- Makes one pair of landing legs for a 4.8 kg drone, and springs when it lands.
- Datum: the craft's middle line on the ground.
- Below, it is welded on two 14 mm round skids, whose axes lie 137 mm to each side and 7 mm up.
- Above, two rubber cushions press on it from a deck. They take a straight 12 mm round whose axis is 196.5 mm up. Each is 10 mm wide and centred 26 mm from the middle.
- A landing at 1.2 m/s puts 300 N on each cushion, with a friction of about 0.2 under the skids. The craft may also drift or touch nose first.
- We need 50 a year, painted after welding.

Two separate legs would each need a stiff root in the craft. One tube, bent into both legs and the tie between them, needs only the two cushions.

It is 12 x 2 mm 6061-T6, with a section modulus of 136 mm³. A 1 mm wall would save 39 g, but has only 88 mm³. At a cushion its bending is 300 x (111 - 0.2 x 196.5) = 21.5 N m, which gives 245 MPa against 275. If the skids slide without friction it yields at 217 N. It then has only 0.56 of the stiffness, but still takes at least 300 x √0.56 = 225 N. A forward drift comes to the same, since it turns the friction backward. So a 1 mm wall would bend for good in a drift. In a drift the 2 mm wall takes at most 300 N, and 300 x 111 = 33 N m gives 245 MPa. It is stiffer, so a landing without drift puts up to 375 N on each cushion. The tube takes that at 198 MPa, and the deck's designer is asked to check the deck for it.

The legs lean 21°, and the bends have a 48 mm radius. That leaves the top straight for 31 mm to each side, just to the cushions' outer edges.

Both feet are coped in one jig, so that the skids lie parallel. As welded, the weld zone keeps only about 110 MPa. A forward drift drags each foot back with 0.2 x 300 = 60 N. If the tube turns freely in its cushions, the weld takes 60 x 182.5 = 11 N m, which would give 124 MPa in a 1 mm wall. The 2 mm wall brings that down to 81 MPa, but the skid beside the weld, 14 x 0.8 mm with 104 mm³, may take the same 11 N m at 106 MPa, and a touch nose first puts more on the front legs. So the legs wouldn't be fit for use as welded. They are welded with 4643 filler, then solution-treated together with the skids, trued in the jig and aged back to T6 before they are painted, which brings the weld zone above 200 MPa.

The model, in OpenSCAD:

```openscad
// Leg hoop. Two legs and the tie between them, in the plane x = 0; both ends are coped to sit on the skids.

$fn = 96;

SIDES = [-1, 1];  // left, right
SKID_Y = 137;
SKID_D = 14;
LEG_LEAN = 21;
LEG_D = 12;
LEG_WALL = 2;  // 1 mm would bend for good in a drift; heat-treated back to T6 after welding
HOOP_Z = 196.5;
HOOP_BEND_R = 48;  // each pair of legs is one bent tube, which runs across under the hull
HOOP_CORNER = SKID_Y - (HOOP_Z - SKID_D / 2) * tan(LEG_LEAN);  // where a leg's axis meets the top's
HOOP_TURN = 90 - LEG_LEAN;  // angle of each bend
BEND_Y = HOOP_CORNER - HOOP_BEND_R * tan(HOOP_TURN / 2);  // centre of each bend
BEND_STEPS = 36;

feet = [for (s = SIDES) [0, s * SKID_Y, SKID_D / 2]];

// stations along the axis, left foot to right foot: [point, tilt of the section about x]
path = concat(
    [[feet[0], -HOOP_TURN]],
    [for (s = SIDES, i = [0 : BEND_STEPS])
        let (a = HOOP_TURN * (i / BEND_STEPS + (s - 1) / 2))
        [[0, s * BEND_Y + HOOP_BEND_R * sin(a), HOOP_Z - HOOP_BEND_R + HOOP_BEND_R * cos(a)], a]],
    [[feet[1], HOOP_TURN]]
);

// solid round bar of radius r along the path
module bent_bar(r) {
    n = $fn;
    last = len(path) - 1;
    points = [for (p = path, j = [0 : n - 1])
        let (t = 360 * j / n)
        p[0] + r * [cos(t), sin(t) * sin(p[1]), sin(t) * cos(p[1])]];
    sides = [for (i = [0 : last - 1], j = [0 : n - 1])
        let (k = (j + 1) % n)
        [i * n + j, i * n + k, (i + 1) * n + k, (i + 1) * n + j]];
    ends = [
        [for (j = [n - 1 : -1 : 0]) j],
        [for (j = [0 : n - 1]) last * n + j]
    ];
    polyhedron(points = points, faces = concat(sides, ends), convexity = 6);
}

difference() {
    bent_bar(LEG_D / 2);
    bent_bar(LEG_D / 2 - LEG_WALL);
    for (foot = feet)
        translate(foot)
            rotate([0, 90, 0])
                cylinder(r = SKID_D / 2, h = 2 * LEG_D, center = true);
}
```
